During transport the arm of a rock breaker must not swing on its pedestal. This part is dropped in by hand from above, 160 mm from the swing axis, through a 40 mm hole in the 40 mm thick deck, across a 5 mm gap, and into a 40 mm hole in the post's 100 mm thick tongue. Above the deck there is a round well, 110 mm wide and 20 mm deep. About 3.3 t of arm, centred 1 m from the axis, may push sideways at 0.5 g, which makes about 100 kN here. At work the part hangs in a 40 mm hole in a 15 mm plate, outdoors. 60 a year.

The pin works in shear and bending across the gap between deck and tongue. A 39 mm stem drops freely into the 40 mm holes and has 1,195 mm² of section, so 100 kN gives 84 MPa of shear. The load also bends the stem. It bears on about 8 mm of each hole at the gap, so its lever is 5 + 8 = 13 mm, and 1.3 kN m on a section modulus of 5,824 mm³ gives 223 MPa. S355 bar of this size yields at 335 MPa, and at 193 MPa in shear. It is enough for both, and hardening would add nothing useful. I turn the pin from bar and blacken it.

The stem is 140 mm long. It passes the deck and the gap and still enters the tongue by 95 mm. Its last 8 mm taper by 4 mm on the radius, so it finds the second hole when the arm is slightly off the middle.

A 60 mm head rests on the deck, and on the thin plate when the pin is stowed. It is 30 mm high and stands 10 mm out of the well. A groove 16 mm wide, cut down to the stem's diameter, gives gloved fingers a hold, with 25 mm of room round the head.

CAD program (build123d, mm):

```python
"""Lock pin."""

from functools import cache
from build123d import *

LOCK_HOLE = 40
LOCK_PIN_L = 140
LOCK_HEAD = (60, 30)


def half_section(points):
    """The section of a round piece, from (radius, z) points."""
    return Face(Wire.make_polygon([(r, 0, z) for r, z in points]))


def groove(z, width, face, bottom):
    return [(face, z - width / 2), (bottom, z - width / 2), (bottom, z + width / 2), (face, z + width / 2)]


@cache
def make_lock_pin():
    """Drops through the deck and the post's tongue with the arm in the middle. z = 0 is the head's underside, on the pin's own axis; the stem points down."""
    head, h, stem = LOCK_HEAD[0] / 2, LOCK_HEAD[1], LOCK_HOLE / 2 - 0.5
    with BuildPart() as part:
        revolve(half_section([(0, -LOCK_PIN_L), (stem - 4, -LOCK_PIN_L), (stem, 8 - LOCK_PIN_L), (stem, 0), (head, 0), *groove(h / 2, h - 14, head, stem), (head, h - 1), (head - 1, h), (0, h)]), Axis.Z)
    return part.part


result = make_lock_pin()
```
